Two 26 kg batteries stand side by side in a tractor and must not jump when it crosses a door track. Take the batteries' top and the inner face of the steel wall behind them as datums. The blocks meet at the centreline, and their rear edges are 20 mm ahead of the wall. The nearest poles are 139 mm to either side and 49 mm ahead, under covers 32 mm in diameter; cables climb the wall from 83 mm out. The wall has two upright slots for M8 screws, ±40 mm from the centre and 26 mm up, with 4 mm of travel either way. One person drives the screws, from behind the wall. Allow 250 N upward. Sixty are made a year.

One holder can catch both blocks if it sits over the joint between them, well away from the poles. I fold an angle from 4 mm S235, 120 mm wide. Its foot reaches 60 mm forward from the wall, so 40 mm lies on the batteries. Its ends are 63 mm clear of the pole covers and 23 mm clear of the cables on the wall.

If the whole 250 N lifts the foot's front edge, the lever to the bend is 52 mm. That gives 13 N m on 120 × 4² / 6 = 320 mm³, or 41 MPa.

The upright leg is 42 mm high with two 10.5 mm holes for M8 weld nuts, so the screws can be driven from behind without a second spanner. The wall's slots let the foot be pressed down on the blocks before tightening. It is zinc plated after the nuts are welded on.

CAD program (FreeCAD, mm):

```python
"""Battery clamp, drawn where it sits in the tractor: the origin is the floor under the middle of the nose, y runs rearward, z up.
The batteries' top is z = BATTERY_Z (591), the wall's inner face y = BAY_END_Y (1135)."""

import math
import FreeCAD as App
import Part
from FreeCAD import Vector

X, Y = Vector(1, 0, 0), Vector(0, 1, 0)
SIDES = (1, -1)  # left, right
PLATE = 4
BAY_END_Y = 1135
BLOCK = (168, 260, 211)
STAND_Z = 132
TIER_GAP = 33
CLAMP_X, CLAMP_REACH, CLAMP_SCREW_X, CLAMP_SCREW_UP = 60, 60, 40, 26
DECK_Z = STAND_Z + BLOCK[2] + TIER_GAP + PLATE
BATTERY_Z = DECK_Z + BLOCK[2]
WELD_NUT = {5: (9, 4, 7), 6: (10, 5, 8), 8: (14, 6.5, 10.5)}  # DIN 929: flats, height, hole in the sheet

radius = PLATE  # inside the bend
outer = radius + PLATE
bend_y, bend_z = BAY_END_Y - outer, BATTERY_Z + outer  # the bend's axis
front, top = BAY_END_Y - CLAMP_REACH, BATTERY_Z + 42


def at(y, z):
    """A point of the profile, on the clamp's end at -x."""
    return Vector(-CLAMP_X, y, z)


def bend(r):
    """The quarter turn from the flat to the upright."""
    middle = r * math.sqrt(0.5)
    return Part.Arc(at(bend_y, bend_z - r), at(bend_y + middle, bend_z - middle), at(bend_y + r, bend_z)).toShape()


profile = Part.Wire([
    Part.makeLine(at(front, BATTERY_Z), at(bend_y, BATTERY_Z)),
    bend(outer),
    Part.makeLine(at(BAY_END_Y, bend_z), at(BAY_END_Y, top)),
    Part.makeLine(at(BAY_END_Y, top), at(BAY_END_Y - PLATE, top)),
    Part.makeLine(at(BAY_END_Y - PLATE, top), at(BAY_END_Y - PLATE, bend_z)),
    bend(radius),
    Part.makeLine(at(bend_y, BATTERY_Z + PLATE), at(front, BATTERY_Z + PLATE)),
    Part.makeLine(at(front, BATTERY_Z + PLATE), at(front, BATTERY_Z)),
])
clamp = Part.Face(profile).extrude(X * (2 * CLAMP_X))

for s in SIDES:
    screw = Vector(s * CLAMP_SCREW_X, BAY_END_Y - PLATE - 1, BATTERY_Z + CLAMP_SCREW_UP)
    clamp = clamp.cut(Part.makeCylinder(WELD_NUT[8][2] / 2, PLATE + 2, screw, Y))

result = clamp
Part.show(result)
```
